The crossbars of a camera cage slide up and down on posts, and can stick after their clamps are slackened. Each end of a bar needs a small pull that takes a fingertip's edge or a hook.

- It mounts in the bar's side face, in two blind holes of 1.6 mm diameter, 8 mm apart along the posts and 5 mm deep.
- It is permanent: nobody should need to remove it.
- Pull: 30 N, along the posts either way, or straight out from the face.
- It must stand no more than 12 mm off the face, and have no ends or edges that scratch hands or snag cables.
- Outdoor use, bare hands, no upkeep.
- 480 a year.

Two round holes and a pull between them suggest a bent wire, and it needs no machining. I use 1.5 mm 304 stainless, which leaves 0.1 mm for adhesive in the holes and resists rust outdoors.

The wire is a U with its legs 8 mm apart. Each leg goes the full 5 mm into the bar, so both cut ends are buried and only smooth wire shows. The crosspiece stands 8 mm off the face on its centre line, 8.75 mm overall, with an opening 6.5 mm wide behind it. Both bends have a 2.5 mm centre-line radius, gentle for this wire and smooth against cables.

At 30 N the glued area of 47 mm² carries 0.6 MPa. The crosspiece, taken as a simple 8 mm beam, sees 60 N mm over 0.33 mm³, about 180 MPa, which is below the yield of even soft 304. A pull along the posts bends the legs instead. Taken as two 8 mm cantilevers that share it, each sees 15 N × 8 mm = 120 N mm at the face, about 360 MPa. Soft 304 yields at about 200 MPa, so the wire must be ordered cold-drawn, with a yield of at least 500 MPa.

CAD program (CadQuery, mm):

```python
"""Bar loop."""

import cadquery as cq

LOOP_WIRE = 1.5
LOOP_PITCH = 8
LOOP_OUT = 8
LOOP_SUNK = 5
LOOP_BEND = 2.5

wire = (
    cq.Workplane("XY")
    .moveTo(-LOOP_SUNK, -LOOP_PITCH / 2)
    .lineTo(LOOP_OUT - LOOP_BEND, -LOOP_PITCH / 2)
    .tangentArcPoint((LOOP_OUT, -LOOP_PITCH / 2 + LOOP_BEND), relative=False)
    .lineTo(LOOP_OUT, LOOP_PITCH / 2 - LOOP_BEND)
    .tangentArcPoint((LOOP_OUT - LOOP_BEND, LOOP_PITCH / 2), relative=False)
    .lineTo(-LOOP_SUNK, LOOP_PITCH / 2)
)

result = (
    cq.Workplane("YZ", origin=(-LOOP_SUNK, -LOOP_PITCH / 2, 0))
    .circle(LOOP_WIRE / 2)
    .sweep(wire)
)
```
